Design the foot of a 12 kg robot arm, 800 a year, for indoor use at IP54. Heights count from its underside, angles from +X. Below is a plate with four M10 threads on a 177 mm circle at 45°, and two 6 mm dowels, 7 mm proud, on a 176 mm circle at 0° and 180°. On top it takes the first joint's flange, 136.92 mm across and 13 mm high, with its lower face at 75.2 mm. That flange has sixteen radial M4 threads at 82.2 mm, the first at 11.25°, and a 3 mm dowel at 0° and 85.2 mm, 2.5 mm proud. The joint turns above 88.7 mm. Round the outside of the flange's seat, from 73.2 mm up, go a metal ring 4 mm high and above it a rubber band, both 148 mm across and 1.5 mm thick; the band covers the screws and keeps water out. A cable socket with an M20 x 1.5 thread points to +Y at 32 mm height, and its wires and plugs go up the middle. A 1.5 mm floor plate, 157 mm across, closes the underside with four M3 screws on a 149 mm circle, the first at 0°. The arm tips the foot with up to 360 N m, in any direction, and twists it with up to 353 N m.

The foot has to spread a 137 mm joint onto a 177 mm bolt circle and stay hollow for the plugs. That shape suits a casting: A356-T6 from a gravity die, with the seats machined and the outside painted.

It flares from 148 to 200 mm. Tipped along a diagonal, 360 N m pulls a single bolt with 360 / 0.177 = 2.0 kN, which the 13 mm of foot under each bolt carry easily. Bolt pockets 24 mm wide open outward and upward with 2° of draft, so a key gets in and the die comes out. About 7 mm of wall remains between pocket and mouth. Hollows underneath thin the heavy rim, but leave metal round bolts and dowels.

One dowel hole is round and the other a radial slot, so pitch errors don't jam. The collar on top has countersunk holes and an open slot for the flange's dowel. The floor's recess is 4 mm deep, so the screw heads stay clear of the plate.

The model, in build123d:

```python
"""Base."""

from functools import cache
from math import hypot
from build123d import *

class Sizes:
    def __init__(self, **sizes):
        self.__dict__.update(sizes)


def table(**rows):
    """One set of named sizes for each column."""
    return [Sizes(**dict(zip(rows, column))) for column in zip(*rows.values())]


SHOULDER_HEIGHT = 165.2
LEAD_IN = 0.5
PITCH = {2: 0.4, 3: 0.5, 4: 0.7, 5: 0.8, 6: 1, 8: 1.25, 10: 1.5}
CLEARANCE = {2: 2.4, 3: 3.4, 4: 4.5, 5: 5.5, 6: 6.6, 8: 9, 10: 11}
SHOULDER_COLLAR, ELBOW_COLLAR, WRIST_COLLAR, ARM_ROOT_COLLAR, ARM_TOP_COLLAR, FOREARM_COLLAR = table(
    d=(148, 118, 86, 134, 114, 92),
    ring=(4, 4, 3, 0, 0, 0),  # width of the bright seam ring
    high=(15, 15, 11.5, 12.5, 12.5, 12.5),
    bore=(137, 107, 77, 123, 103, 81),
    seat=(2, 2, 2, -3, -3, -3),
    screw=(4, 4, 3, 4, 4, 4),
    screw_length=(12, 10, 8, 12, 12, 12),
    screws=(16, 12, 8, 18, 12, 12),
    screw_z=(9, 9, 6.8, 5.7, 5.7, 5.7),
)
BAND_THICK = 1.5
SEAT_WIDTH = 2
SCREW_SINK = 0.25
SEAM_DOWEL = Sizes(d=3, length=6, proud=2.5, under_rim=3, hole=4, slot=(3.1, 5))
LARGE, SMALL = table(
    name=("Large", "Small"),
    disc_d=(72, 52),
    wave_bore=(61, 44),
    plate_d=(78, 58),
    plate_bore=(60, 46),
    lug_root=(26, 14),
    ring_d=(65, 51),
    ring_bore=(43, 29),
    pin_r=(26.5, 19),
    lever_half=(31, 24),
    pivot_x=(-35, -24),
    solenoid_x=(43, 29.5),
    ratchet_seat=(35, 25),
    groove_d=(33, 23.9),  # DIN 471
    clip_thick=(1.5, 1.2),
    clutch=(True, False),  # the ratchet can slip on the shaft
    tube_d=(26.9, 16),
    tube_bore=(20, 12),
    journal=(25, 15),  # at both ends of the centre tube
    tube_bearing_d=(32, 21),  # ISO 15 series 617
    tube_bearing_grams=(7, 4),
    bush_d=(22, 13),
    motor_ring_floor=(0, 1.4),  # the small ring's tracks reach in over the shaft's end
    code_ring_d=(65, 34),
    pole_pairs=(64, 32),  # of the outer track, with poles 1.5 wide; the inner track has one pair less
    post_r=(52, 36.5),
    post=(18, 16),
    board_d=(112, 81),
    board_flat=(38, 27),
    tie_x=((31, -25), (21, -16.5)),  # tie mounts at the cable way and at the centre tube
    tie_high=(14, 8),
    encoder_y=(20, 14),
    bus_amps=(12, 5),
)
SHOULDER, ELBOW, WRIST = table(
    name=("Shoulder", "Elbow", "Wrist"),
    collar=(SHOULDER_COLLAR, ELBOW_COLLAR, WRIST_COLLAR),
    brake=(LARGE, LARGE, SMALL),
    d=(152, 122, 90),
    length=(182, 146, 111),
    port_z=(92, 74, 57),
    rim_z=(168, 133, 101.5),  # slanted rim, on the port's side
    crown=(10, 8, 5),  # radius of the cover's edge
    cover_wall=(2.5, 2.5, 2),
    cover_screw_r=(66, 52, 36.5),
    cover_post=(70, 20, 9),
    rear_bore=(143, 113.6, 82.6),
    gear=(32, 25, 17),  # size of the strain wave gear
    ratio=(120, 100, 100),
    gear_torque=((281, 459, 892), (140, 204, 369), (51, 70, 143)),  # N m of the high-torque series: mean, repeated peak, momentary
    rated=(281, 140, 39),  # N m that gear and motor both give without end
    peak=(353, 157, 54),  # N m at the drive's current limit
    moment=(580, 258, 124),  # N m that the crossed rollers bear
    gear_grams=(3100, 1440, 630),
    gear_d=(142, 110, 80),
    gear_from=(21, 20, 15.5),
    gear_to=(52, 44, 34.5),
    gear_circle=(132, 102, 74),
    gear_screws=(12, 12, 12),
    gear_screw_length=(45, 35, 30),
    screw=(5, 4, 3),
    output_z=(9, 9, 7.5),
    output_d=(110, 85, 60),
    output_circle=(100, 77, 54),
    output_screws=(16, 16, 16),
    output_screw_length=(16, 16, 12),
    teeth_d=(82, 64, 44),
    roller_d=(112, 87, 62),
    input_d=(45, 35, 25),
    input_bore=(36, 29, 19),
    press=(0.06, 0.05, 0.04),  # of motor shaft and centre tube
    swell=(0.04, 0.03, 0.02),  # the rotor's seat grows by this as the motor shaft is pressed on, and is turned that much smaller
    bearing_d=(58, 47, 37),  # ISO 15 series 618
    bearing_grams=(40, 29, 22),
    seat_z=(57, 48, 37.5),
    stator_d=(110, 85, 65),
    air_gap_d=(72, 56, 40),
    rotor_bore=(51, 40, 29),
    stack=(22, 19, 12),
    winding=(7, 5, 4),
    motor_torque=((3.4, 8), (1.9, 4.5), (0.6, 1.5)),  # N m, lasting and peak
    motor_constant=(0.21, 0.16, 0.16),  # N m an ampere; 44 V or less between the leads at full speed
    motor_grams=(1250, 630, 250),
    shelf_z=(102.5, 85, 65),
    wave_thick=(0.8, 0.7, 0.4),
    wave_force=(240, 160, 57),  # N, when fitted
    slip_torque=(4, 2.7, 0.7),  # N m at the brake disc, with a friction of 0.35 on the lining and 0.15 on the washer
)
DRAFT = 1.5
BASE_D, BASE_RIM, BASE_FOOT = 200, 8, 14
BASE_HIGH = SHOULDER_HEIGHT - SHOULDER.port_z
BASE_CIRCLE, BASE_POCKET_D = 177, 24
BASE_PIN_CIRCLE, BASE_PIN_D, BASE_PIN_SLOT, BASE_PIN_DEPTH = 176, 6, 8, 10
BASE_MOUTH = 140
FLOOR_D = 158
FLOOR_RECESS = 4
FLOOR_CIRCLE = 149
SOCKET_Y, SOCKET_Z, SOCKET_SPOT, SOCKET_THREAD = 96, 32, 32, (20, 1.5)
ON = (Align.CENTER, Align.CENTER, Align.MIN)
UNDER = (Align.CENTER, Align.CENTER, Align.MAX)


def chamfered(corners):
    """(radius, z) points from (diameter, z) corners; a third number chamfers that corner."""
    points = []
    for before, (d, z, *size), after in zip(corners[-1:] + corners[:-1], corners, corners[1:] + corners[:1]):
        for other in (before, after) if size else ():
            share = size[0] / hypot((other[0] - d) / 2, other[1] - z)
            points.append((d / 2 + share * (other[0] - d) / 2, z + share * (other[1] - z)))
        if not size:
            points.append((d / 2, z))
    return points


def half_section(corners):
    with BuildSketch(Plane.XZ) as sketch:
        Polygon(*chamfered(corners), align=None)
    return sketch.sketch


@cache
def tapped(d, depth, pitches=3):
    """A blind thread down from the origin, drilled some pitches deeper."""
    with BuildPart() as hole:
        Cylinder(d / 2, depth, align=UNDER)
        Cylinder((d - PITCH[d]) / 2, depth + pitches * PITCH[d], align=UNDER)
    return hole.part


def around(diameter, count, z=0, start=0):
    return [Rot(0, 0, start + 360 * k / count) * Pos(diameter / 2, 0, z) for k in range(count)]


def radial(angle, radius, z):
    """A place on a cylinder, with its Z pointing outward."""
    return Rot(0, 0, angle) * Pos(radius, 0, z) * Rot(0, 90, 0)


def collar_d(collar):
    return collar.d - 2 * BAND_THICK


def collar_throat(collar):
    return collar.bore - 2 * SEAT_WIDTH


def collar_screws(collar, radius):
    return [radial(360 * (k + 0.5) / collar.screws, radius, collar.screw_z) for k in range(collar.screws)]


def collar_floor(collar):
    return min(-2, collar.seat - 1)


def countersink_d(screw):
    return 2.24 * screw + 2 * SCREW_SINK  # ISO 10642


@cache
def collar_stock(collar):
    with BuildPart() as stock:
        revolve(half_section([(0, 0), (collar_d(collar), 0), (collar_d(collar), collar.high, 0.3), (0, collar.high)]))
    return stock.part


@cache
def collar_room(collar):
    """Seat, bore, countersunk holes and dowel slot of a collar."""
    throat, mouth, head = collar_throat(collar), collar.bore + 2 * LEAD_IN, countersink_d(collar.screw)
    hole, floor = CLEARANCE[collar.screw], collar_floor(collar)
    with BuildPart() as countersunk:
        revolve(half_section([(0, 0.5), (0, -6), (hole, -6), (hole, (hole - head) / 2), (head + 0.1, 0.05), (head + 0.1, 0.5)]))
    with BuildPart(mode=Mode.PRIVATE) as room:
        revolve(half_section([(0, floor), (throat, floor), (throat, collar.seat), (collar.bore, collar.seat), (collar.bore, collar.high - LEAD_IN), (mouth, collar.high), (0, collar.high)]))
        with Locations(*collar_screws(collar, collar_d(collar) / 2)):
            add(countersunk.part)
        with Locations((collar.bore / 2, 0, collar.high)):
            Box(collar.d - collar.bore, *SEAM_DOWEL.slot, align=UNDER)
    return room.part


BASE_BOLTS = around(BASE_CIRCLE, 4, start=45)
BASE_PINS = around(BASE_PIN_CIRCLE, 2)
FLOOR_SCREWS = around(FLOOR_CIRCLE, 4)


@cache
def base_body():
    """The flared foot, still without mouth and collar, with its bolt pockets, the pad for the socket and the hollows underneath."""
    top = SHOULDER_COLLAR.d / 2
    with BuildPart() as hollows:
        revolve(half_section([(FLOOR_D + 6, 0), (BASE_D - 12, 0), (FLOOR_D + 12, 22), (FLOOR_D + 8, 22)]))
        with Locations(*BASE_BOLTS, radial(90, BASE_CIRCLE / 2, 0).position):
            Cone(19, 21, 25, align=ON, mode=Mode.SUBTRACT)
        with Locations(*BASE_PINS):
            Cone(9, 11, 25, align=ON, mode=Mode.SUBTRACT)
    with BuildPart(mode=Mode.PRIVATE) as pad:
        with BuildSketch(Plane.XZ.offset(-top + 5)) as outline:
            Trapezoid(42, SOCKET_Z + 19, 87, align=(Align.CENTER, Align.MIN))
            fillet(outline.vertices().group_by(Axis.Y)[-1], 17)
        extrude(amount=top - 5 - BASE_D / 2)
        split(bisect_by=Plane(Pos(0, SOCKET_Y + 1.6, 0) * Rot(DRAFT - 90, 0, 0)), keep=Keep.BOTTOM)
    with BuildPart(mode=Mode.PRIVATE) as body:
        with BuildSketch(Plane.XZ):
            with BuildLine():
                SagittaArc((BASE_D / 2 - 0.4, BASE_RIM), (top, BASE_HIGH), 2)
                Polyline((top, BASE_HIGH), (0, BASE_HIGH), (0, 0), (BASE_D / 2, 0), (BASE_D / 2 - 0.4, BASE_RIM))
            make_face()
        revolve()
        add(pad.part)
        with BuildSketch(Plane.XY.offset(BASE_FOOT)):
            with PolarLocations(BASE_CIRCLE / 2 + 10, 4, 45):
                SlotCenterToCenter(20, BASE_POCKET_D)
        extrude(amount=BASE_HIGH - BASE_FOOT, taper=-2, mode=Mode.SUBTRACT)
        add(hollows.part, mode=Mode.SUBTRACT)
    return body.part


with BuildPart() as base:
    add(base_body())
    with Locations((0, 0, BASE_HIGH)):
        add(collar_stock(SHOULDER_COLLAR))
        add(collar_room(SHOULDER_COLLAR), mode=Mode.SUBTRACT)
    Cone(BASE_MOUTH / 2, collar_throat(SHOULDER_COLLAR) / 2, BASE_HIGH - 2, align=ON, mode=Mode.SUBTRACT)
    Cylinder(FLOOR_D / 2, FLOOR_RECESS, align=ON, mode=Mode.SUBTRACT)
    with Locations(*BASE_BOLTS):
        Cylinder(CLEARANCE[10] / 2, BASE_FOOT, align=ON, mode=Mode.SUBTRACT)
        with Locations((0, 0, BASE_FOOT)):
            Cylinder(BASE_POCKET_D / 2 - 1, 1, align=UNDER, mode=Mode.SUBTRACT)  # spot faces
    with BuildSketch():
        with Locations(BASE_PINS[0]):
            Circle(BASE_PIN_D / 2)
        with Locations(BASE_PINS[1]):
            SlotOverall(BASE_PIN_SLOT, BASE_PIN_D)
    extrude(amount=BASE_PIN_DEPTH, mode=Mode.SUBTRACT)
    with Locations((0, 0, FLOOR_RECESS)), Locations(*FLOOR_SCREWS):
        add(tapped(3, 6), rotation=(180, 0, 0), mode=Mode.SUBTRACT)
    with Locations(radial(90, SOCKET_Y, SOCKET_Z)):
        Cylinder(SOCKET_SPOT / 2, 3, align=ON, mode=Mode.SUBTRACT)
        Cylinder(SOCKET_THREAD[0] / 2, 14, align=UNDER, mode=Mode.SUBTRACT)
        Cylinder((SOCKET_THREAD[0] - SOCKET_THREAD[1]) / 2, 35, align=UNDER, mode=Mode.SUBTRACT)

result = base.part
```
